At the rear of a robot's wrist drive, this part carries the magnetic ring by which the motor's speed is read. It also holds a small bearing that steadies the cable tube. Distances run rearward from the brake hub's rear face.

- Steel shaft: ground seat of Ø15.54, from 0 to 4.5, up to 3,030 rpm.
- Brake: stands still around it, bore Ø23, up to 5.5.
- Bearing: outside Ø18, from 5 to 9, to be bonded.
- Magnetic ring: bore 30, outside 35, foot at 9, to be bonded and run true.
- A second ring of Ø29 turns at another speed from 10.5 on.
- It must grip up to 85 °C, and come off with a puller for repairs, bearing included.
- 9,000 a year.

Everything here is light and round, so the hub is turned from 6061 bar. The bore is Ø15.5, held to H6, and pressed on the Ø15.54 seat. At 85 °C aluminium outgrows steel by about 0.000011 × 15.5 × 65 = 0.011 mm, so most of the 0.04 mm grip remains. A press fit also runs truer than a glued one.

Inside the brake the sleeve is Ø21, which leaves 1 mm all round. Behind the brake it widens to a flange of Ø34, 2 mm thick, whose rear face carries the magnetic ring at 9 mm. A pilot of Ø29.98, 1 mm high, centres the ring and ends half a millimetre short of the second ring.

The flange's underside stands 1.5 mm clear of the brake, so a thin puller can reach under it. The bearing is bonded into an Ø18.02 seat in the same piece, so both come off together.

CAD program (build123d, mm):

```python
"""Small encoder hub. The brake hub's rear face, from which the brief measures, lies at z = 57; rearward is +z."""

import math
from dataclasses import dataclass
from build123d import *

SEAM = 1  # running gap between two links
PRESS = 0.04  # a ground seat over its hub's H6 bore
BEARING_PLAY = 0.02  # of a bonded ring
BEARING_FLOAT = 0.5  # least free travel of the tube bearing's inner ring, each way
WAVE_WASHERS = 2  # nested, so that the rotor's preload exceeds the wave generator's thrust
EDGE = 0.3
LOCATING_TURN = 3  # one screw of each coupling stands out of step, so that it fits one way only
PCB = 1.6
LONG_POST = 8
SHORT_POST = 6
CARTRIDGE_ANGLES = (90, 270)  # two screws close a cartridge and clock it in its housing
RING_LIP = 0.5  # of the output code ring, which stops on the cable tube's end
HALL_OFFSET = 1.8  # iC-MU: its master track lies this far outside the chip's middle, its nonius track as far inside


@dataclass(eq=False)
class JointSize:
    """One size of joint. Its z runs from the housing's front face toward the cap, its x toward the branch."""
    name: str
    od: float  # barrel
    front: float  # front face to the branch's axis
    length: float
    neck: float  # barrel's axis to the branch's face
    neck_d: float
    blend: float
    wall: float
    neck_bore: float
    mouth: float  # bore that takes the cap
    skirt_band: tuple  # of the diameter of a cap's skirt, which squeezes the O-ring
    hub: float  # coupling: the hub that a spigot takes
    hub_depth: float
    spigot: float
    spigot_l: float
    band: tuple  # seam band, unstretched: bore, back; thickness of its lip
    track: tuple  # where that lip runs: bore, depth
    screw_at: float  # radial screws from the branch's face
    throat: float
    m: float  # thread of the joint's screws
    n: int  # screws in a circle
    screws: tuple  # lengths: coupling, output, cartridge, housing
    gear: int  # reducer's frame size
    gear_d: float
    gear_pcd: float
    spline_d: float
    spline_bore: float
    spline_pcd: float
    spline_z: float
    spline_t: float
    race_t: float
    hat_t: float
    hat_bore: float
    flange_end: float
    grease_seal: tuple  # O-ring bore and cord
    case_d: float
    case_flange: float
    bulkhead: float
    notch: tuple  # diameter, distance from the axis
    plate_d: float
    plate_t: float
    coaxial: float  # position zone of the pilots and bearing seats that centre the wave generator
    stator: tuple  # outside, inside, stack, over the windings, bare rim
    rotor_bore: float
    bearing: tuple  # name, bore, outside, width
    wave: tuple  # wave washer: bore, sheet, working height, free height, newtons at the working height
    shaft_bore: float
    seat: float  # for wave generator and brake hub
    hub_seat: float
    hub_press: float  # that seat over the H6 bore of the aluminium encoder hub, which must still grip when hot
    tube_bore: float
    tube_bearing: tuple
    brake: tuple  # outside, bore, length
    post_r: float
    code_rings: tuple  # outside of the output ring, inside and outside of the motor ring
    sensor: tuple  # that reads them: type, width of a pole
    pole_pairs: tuple  # on the output ring's master track, on the motor ring's single track
    reader_d: float
    reader_hole: float
    board_d: float
    board_hole: float  # passes the bus plug
    board_flat: float
    grommet: tuple  # hole, bore, flange, lip
    sockets: dict  # on the drive board: angle, distance from the axis
    power: dict  # sockets that lie on it: x and y of the mouth, heading

    def __post_init__(self):
        self.hub_z = -SEAM - self.hub_depth
        self.coupling_z = -SEAM + self.screw_at
        self.race_z = self.spline_z + self.spline_t + 1
        self.hat_z = self.race_z + self.race_t
        self.case_z = self.hat_z + self.hat_t
        self.seat_z = self.case_z + self.case_flange
        self.bulkhead_z = self.seat_z + self.bulkhead
        self.room_z = self.case_z + self.plate_t
        self.wall_z = self.room_z + self.stator[3] + 2
        self.stack_z = (self.room_z + self.wall_z - self.stator[2]) / 2
        self.stack_end = self.stack_z + self.stator[2]
        self.brake_z = self.wall_z + self.bearing[3] + 1
        self.brake_end = self.brake_z + self.brake[2]
        self.reader_z = self.brake_end + LONG_POST
        self.ring_z = self.reader_z - 1.5
        self.sensor_r = [pairs * self.sensor[1] / math.pi - HALL_OFFSET for pairs in self.pole_pairs]
        self.tube_end = self.ring_z - RING_LIP
        self.shaft_end = self.brake_end - 1
        self.steady_z = self.shaft_end + BEARING_FLOAT
        self.steady_end = self.steady_z + self.tube_bearing[3]
        self.board_z = self.reader_z + PCB + SHORT_POST
        self.wire_plate_z = self.board_z + PCB + SHORT_POST
        self.wave_z = self.room_z - self.bearing[3] - self.wave[2] - (WAVE_WASHERS - 1) * self.wave[1]
        self.front_bore = self.gear_d + 0.2
        self.bolt_angles = [360 * k / self.n for k in range(self.n)]
        self.coupling_angles = [a + 180 / self.n + (0 if a else LOCATING_TURN) for a in self.bolt_angles]
        self.housing_angles = [a for a in self.bolt_angles if a not in CARTRIDGE_ANGLES]


SMALL = JointSize(
    "Small", od=78, front=52, length=100, neck=49, neck_d=77.5, blend=8,
    # the rest lies inside
    wall=3.5, neck_bore=67, mouth=71.6, skirt_band=(-0.16, 0.16),
    hub=61, hub_depth=2, spigot=67.5, spigot_l=9.5, band=(67, 69, 1.1), track=(73, 7), screw_at=4.6, throat=55,
    m=3, n=8, screws=(8, 10, 16, 20),
    gear=14, gear_d=70, gear_pcd=64, spline_d=50, spline_bore=36, spline_pcd=44, spline_z=2, spline_t=6, race_t=14, hat_t=2.5, hat_bore=54,
    flange_end=7.5, grease_seal=(37, 1), case_d=55, case_flange=7.5, bulkhead=4.5, notch=(8, 30.9), plate_d=58, plate_t=2, coaxial=0.022,
    stator=(50, 35, 8, 16, 1.6), rotor_bore=26, bearing=("6803", 17, 26, 5), wave=(21.4, 0.3, 1.4, 2.5, 40),
    shaft_bore=13.5, seat=16, hub_seat=15.5, hub_press=PRESS, tube_bore=10, tube_bearing=("6701", 12, 18, 4),
    brake=(50, 23, 11), post_r=21.5, code_rings=(29, 30, 35), sensor=("iC-MU", 1.28), pole_pairs=(32, 40), reader_d=51, reader_hole=11,
    board_d=60, board_hole=12, board_flat=14.2, grommet=(5, 2.5, 8, 1.5),
    sockets={"J3": (88, 22), "J4": (-103, 25), "J5": (-54, 25), "J6": (44, 25), "J7": (-80, 25)},
    power={"J1": (13, 8, 180), "J2": (13, -11, 180)})


def bevelled(corners):
    """The points of an outline whose corners are (r, z) or (r, z, chamfer)."""
    points = []
    for before, corner, after in zip(corners[-1:] + corners[:-1], corners, corners[1:] + corners[:1]):
        if len(corner) == 2:
            points.append(corner)
            continue
        for other in (before, after):
            share = corner[2] / math.dist(corner[:2], other[:2])
            points.append(tuple(c + (o - c) * share for c, o in zip(corner[:2], other)))
    return points


def half_section(corners, plane=Plane.XZ):
    with BuildSketch(plane) as section:
        with BuildLine():
            Polyline(*bevelled(corners), close=True)
        make_face()
    return section.sketch


def brake_hub_span(s):
    return s.brake_z + 0.5, s.brake_z + 5.5


def encoder_hub_outline(s):
    """Pressed on a ground seat; a puller reaches under its flange, and draws it off with the bearing that is bonded into it."""
    bore, seat, start, end = s.hub_seat / 2, (s.tube_bearing[2] + BEARING_PLAY) / 2, brake_hub_span(s)[1], s.steady_end + 1
    pilot, r = (s.code_rings[1] - BEARING_PLAY) / 2, s.code_rings[2] / 2 - 0.5
    return [(bore, start, 0.2), (seat + 1.5, start, EDGE), (seat + 1.5, end - 3), (r, end - 3), (r, end - 1), (pilot, end - 1), (pilot, end, EDGE),
            (seat, end, EDGE), (seat, s.steady_z), (bore, s.steady_z)]


corners = encoder_hub_outline(SMALL)

with BuildPart() as piece:
    revolve(half_section(corners), Axis.Z)

result = piece.part
```
